Two of these parts carry each rotor motor of a crop-spraying multirotor on the end of its arm, a horizontal 25 mm carbon tube. Taking the tube's axis as datum, the plate under the motor lies 15 mm above it and a tie plate 15 mm below. Both have holes for M3 screws 15.5 mm to either side, 21 mm along the tube from the motor's axis, and the screws run from plate to plate. Each part sits between 12 and 26 mm from the motor's axis, measured along the tube, and the plates are 40 mm wide. A pair takes 28 N of thrust and 0.9 N m of motor torque about the vertical. The rotor must stand upright every time: a 2 mm dowel, 28 mm long, goes down through the tube for that. 3,200 a year, used outdoors.

Thrust is only 14 N a clamp, and the torque adds 21 N sideways over the 42 mm between the two. Grip and alignment matter more than strength, so a ring 7 mm thick in 6061-T6 will do, milled 38 mm wide and 30 mm high to fill the space between the plates.

The bore is 25.1 mm, with a 1 mm slit through one side at mid-height. Plain 3.2 mm holes run right through on both sides, so the screws that hold the plates also close the slit, and the part needs no thread. A 1.98 mm hole through the top and bottom walls, which are 2.45 mm thick, holds the dowel by a press fit. The dowel fixes the roll, which friction alone would leave to the fitter's eye. Every clamp has the hole, so there is one kind to stock.

The model, in CadQuery:

```python
"""Tube clamp."""

import cadquery as cq

SIDES = (1, -1)
M3_HOLE = 3.2
DOWEL_SEAT = 1.98
LEAD_IN = 0.4
CLAMP_BORE = 25.1
CLAMP_W = 38
MOUNT_CLAMP_H = 30  # M3 x 35 screws from below end flush with the nuts on the upper plate, 2 under the motor's turning bell
CLAMP_T = 7
CLAMP_CORNER = 1.5
CLAMP_SCREW_Y = 15.5
SLIT = 1


def slit_ring(height, slit_z):
    """For a 25 mm tube along x; the screw on the +y side draws it shut."""
    slit = cq.Workplane("XY").box(CLAMP_T, CLAMP_W / 2, SLIT).translate((0, CLAMP_W / 2, slit_z))
    return (
        cq.Workplane("XY")
        .box(CLAMP_T, CLAMP_W, height)
        .edges("|X")
        .fillet(CLAMP_CORNER)
        .faces(">X")
        .workplane(origin=(0, 0, 0))
        .hole(CLAMP_BORE)
        .edges(cq.selectors.RadiusNthSelector(-1))
        .chamfer(LEAD_IN)
        .cut(slit)
    )


result = (
    slit_ring(MOUNT_CLAMP_H, 0)
    .faces(">Z")
    .workplane(origin=(0, 0, 0))
    .pushPoints([(0, s * CLAMP_SCREW_Y) for s in SIDES])
    .hole(M3_HOLE)
    .faces(">Z")
    .workplane(origin=(0, 0, 0))
    .hole(DOWEL_SEAT)
)
```
